A fire nozzle changes from jet to fog when its outer tube slides back by 25 mm. Design that tube; 200 a year.

Zero is the front face of the nozzle's collar, which the tube touches when it is back. The nozzle inside it is 89.6 mm in diameter. Two PTFE bands, 90 mm outside, lie at 27.5 to 33.1 and 82 to 87.6, with an O-ring between them. Both bands must stay covered throughout. Water leaves round a 76 mm baffle, whose rim lies at 99 to 104.

An actuator pushes with 500 N, parallel to the axis and 72 mm from it. Its rod's end reaches in to 56 mm from the axis and, with the tube forward, sits at 74; it takes an M5 screw. The actuator's fixed nose reaches to 60 mm from the axis, up to 38, and its gear case to 58 mm, up to 4. A rubber bumper, 126 mm bore and 28 long, goes round the front. Users may hang a 3 kg foam tube there.

Covering both bands at both ends of a 25 mm stroke fixes the bore's length. Forward, the sleeve starts at 25, just behind the first band. Back, its straight bore still reaches 89, past the second. In all it is 99 mm long, bored 90.1 mm.

Forward, the mouth stands 20 mm past the baffle and keeps the stream together. Back, it is level with the start of the rim, and the water spreads. The last 10 mm flare to 104 mm.

It is turned from hollow 6061-T6 bar and anodised, for wear and wet. The outside is at most 116 mm where it passes the actuator's nose, which leaves 2 mm, and grows to 126 mm at the front for the bumper. It starts at 108 mm, which leaves nearly 3 mm to the gear case. A milled flat at 56 mm takes the rod. Its M5 thread is only 7 mm deep, so that the drill stays 1.6 mm short of the bore.

The part in FreeCAD (millimetres):

```python
"""Nozzle sleeve, drawn forward. Z points forward, X to the actuator; the collar's front face, the brief's zero, lies at z = 278."""

import math
import FreeCAD as App
import Part
from FreeCAD import Vector

PITCH = {3: 0.5, 4: 0.7, 5: 0.8, 6: 1, 8: 1.25, 10: 1.5, 12: 1.75, 16: 2}  # ISO coarse threads
NOZZLE_D = 90
SLEEVE_FROM = 303
SLEEVE_TO = 402
ROD_EYE = 352


def half(*points):
    """Half section for a revolve about Z, from (diameter, z) or (diameter, z, chamfer)."""
    plain, line = [Vector(p[0] / 2, 0, p[1]) for p in points], []
    for k, p in enumerate(plain):
        if len(points[k]) > 2:
            line += [p + (plain[i % len(plain)] - p).normalize() * points[k][2] for i in (k - 1, k + 1)]
        else:
            line.append(p)
    return Part.Face(Part.makePolygon(line + line[:1]))


def revolved(face):
    return face.revolve(Vector(0, 0, 0), Vector(0, 0, 1), 360)


def tapped(d, depth, origin, normal):
    """A blind tapped hole, with its drilled run-out."""
    pitch = PITCH[d]
    core, floor = round(d - pitch + 0.001, 1), -depth - 2 * pitch
    form = revolved(half((0, 0), (d, 0), (d, -depth), (core, -depth), (core, floor), (0, floor - core / 2 / math.tan(math.radians(70)))))
    form.Placement = App.Placement(origin, App.Rotation(Vector(0, 0, 1), normal))
    return form


SLEEVE_FLAT = 56

sleeve = revolved(half((NOZZLE_D + 0.1, SLEEVE_FROM, 1.5), (108, SLEEVE_FROM), (116, SLEEVE_FROM + 14), (116, 362), (126, 372), (126, SLEEVE_TO, 1), (104, SLEEVE_TO), (NOZZLE_D + 0.1, SLEEVE_TO - 10)))
sleeve = sleeve.cut(Part.makeBox(70 - SLEEVE_FLAT, 60, 18, Vector(SLEEVE_FLAT, -30, ROD_EYE - 9)))
sleeve = sleeve.cut(tapped(5, 7, Vector(SLEEVE_FLAT, 0, ROD_EYE), Vector(1, 0, 0)))

result = sleeve.removeSplitter()
Part.show(result)
```
